At each hip and ankle of a biped robot, two servos meet with their output axes at right angles. One piece should join them. With two hips and two ankles, that makes 4,000 a year.

The axes are 44.5 apart, one above the other, and each crosses the common centre line. On each axis a driven horn and a free idler, 20 across, have their outer faces 52.6 apart and equally far from the centre line. The idler can slide 0.5 inward to let the piece on; its screws then draw it back out against the piece. Each disc has four holes for 2 mm screws on a 14 circle, and a centre screw with a 7.2 head that must stay accessible. The ends of both servo cases turn between the discs; their corners sweep a radius of 14.2, and each carries a plug that stands 2 proud. The foot's servo lies on its side: its long end, 20.1 thick, reaches 29.8 from the axis and rises toward the piece as the foot rolls, by up to 9° in walking.

The worst torque through one horn is 0.7 N m in walking and 1.67 N m when a pupil blocks the leg.

Two forks screwed back to back would do this job with two pieces and extra screws. A cross-shaped blank does it alone: two cheeks bend up, the other two bend down, and both pairs share one web.

Each axis is 23 mm from the far face of the web. With 1.52 mm sheet that gives 2 x 23 - 1.52 = 44.5 mm between the axes. The web stays 21.5 mm from each axis, so the turning corners have 7.3 mm for plug and lead. The long end of the foot's servo comes much closer: at 24° of roll it reaches 29.8 x sin 24° + 10 x cos 24° = 21.3 mm toward the web, and the foot can go no further that way. Walking takes 9°.

The cheeks are 22 mm wide with round ends, four 2.2 mm screw holes and an 8 mm hole for the centre screw's head.

Twist in the web's arms decides the sheet. At stall it is 3 x 1670 / (22 x 1.52²) = 99 MPa, under the 110 MPa or so at which aluminium 5052-H32 yields in shear. Sheet of 1.2 mm would go well over. Fillets of 10 mm spread the load where the arms meet.

The part in build123d (millimetres):

```python
"""Cross bracket."""

import math
from build123d import *

SHEET = 1.52
RELIEF = 1.5
M2_HOLE = 2.2
HOLE_RING = 7
DISC_FACE = 26.3
HORN_HOLES = [(HOLE_RING, 0), (0, HOLE_RING), (-HOLE_RING, 0), (0, -HOLE_RING)]
CHEEK = 22
HUB_HOLE = 8
REACH = 23  # from a yoke's back to its axis
YOKE_HALF = DISC_FACE + SHEET
CROSS_FILLET, CROSS_HOLE = 10, 12
CROSS_EYE, CROSS_EYE_X, CROSS_EYE_Z = 4, 4.2, 8.1


def tan(angle):
    return math.tan(math.radians(angle))


UP = (Align.CENTER, Align.MIN)


def setback(angle, t):
    """From a bend's outside corner to where the flat begins."""
    return 2 * t * tan(abs(angle) / 2)


def flange(face, corner, heading, angle, outline, t=SHEET, hand=1, relief=False):
    """Bends an outline up (or down, at a negative angle) from the sheet that lies on a face, and gives the flange's own face.

    corner: a point of the bend's outside corner; heading: the way out of the face there. The outline's y runs
    away from that corner. hand = -1 gives the flange's mirror image on the other side of the face's y axis."""
    low, back = (0 if angle > 0 else -t), setback(angle, t)
    root = face.location * Pos(hand * corner[0], corner[1], -low) * Rot(0, 0, hand * (heading - 90))
    with BuildSketch() as leaf:
        add(outline if hand > 0 else outline.mirror(Plane.YZ))
        with Locations((0, back)):
            Rectangle(400, 400, align=UP, mode=Mode.INTERSECT)
    spans = [(e.center().X, e.length) for e in leaf.edges().filter_by(Axis.X) if abs(e.center().Y - back) < 1e-4]
    with BuildSketch(Plane(root * Pos(0, -back, low))) as room:
        for middle, width in spans:
            with Locations((middle, 0)):
                Rectangle(width + 2 * RELIEF, back + 0.1, align=UP)
            if relief:
                with Locations(*[(middle + end * (width + RELIEF) / 2, 0) for end in (-1, 1)]):
                    Circle(RELIEF / 2)
    extrude(room.sketch, amount=t, mode=Mode.SUBTRACT)
    with BuildSketch(Plane(root * Pos(0, -back, low) * Rot(90, 0, 0))) as section:
        for middle, width in spans:
            with Locations((middle, 0)):
                Rectangle(width, t, align=UP)
    way = math.copysign(1, angle)
    revolve(section.sketch.faces(), Axis((0, -back, way * 2 * t), (way, 0, 0)).located(root), abs(angle))
    bent = Plane(root * Rot(angle, 0, 0) * Pos(0, 0, low))
    extrude(bent * leaf.sketch, amount=t, dir=bent.z_dir)
    return bent


def holes(d, points):
    with Locations(*points):
        Circle(d / 2, mode=Mode.SUBTRACT)


def pair(x, y):
    return [(-x, y), (x, y)]


def round_corners(sketch, radius, points):
    fillet([v for v in sketch.vertices() if any(math.dist((v.X, v.Y), p) < 0.01 for p in points)], radius)


def horn_pattern(y, d=M2_HOLE):
    holes(HUB_HOLE, [(0, y)])
    holes(d, [(u, y + v) for u, v in HORN_HOLES])


def cheek(reach, nose=0, eyes=False, d=M2_HOLE):
    """A round-ended cheek with the horn's hole pattern at reach."""
    with BuildSketch() as sketch:
        Rectangle(CHEEK, reach - nose, align=UP)
        with Locations((0, reach - nose)):
            Circle(CHEEK / 2)
        horn_pattern(reach, d)
        if eyes:
            holes(CROSS_EYE, pair(CROSS_EYE_X, CROSS_EYE_Z))
    return sketch.sketch


with BuildPart() as cross:
    with BuildSketch() as web:
        Rectangle(2 * YOKE_HALF, CHEEK)
        Rectangle(CHEEK, 2 * YOKE_HALF)
        round_corners(web, CROSS_FILLET, pair(CHEEK / 2, CHEEK / 2) + pair(CHEEK / 2, -CHEEK / 2))
        holes(CROSS_HOLE, [(0, 0)])
    extrude(amount=SHEET)
    for hand in (1, -1):
        flange(Plane.XY, (YOKE_HALF, 0), 0, 90, cheek(REACH, eyes=True), hand=hand)
        flange(Plane.XY, (0, hand * YOKE_HALF), hand * 90, -90, cheek(REACH, eyes=True))

result = cross.part
```
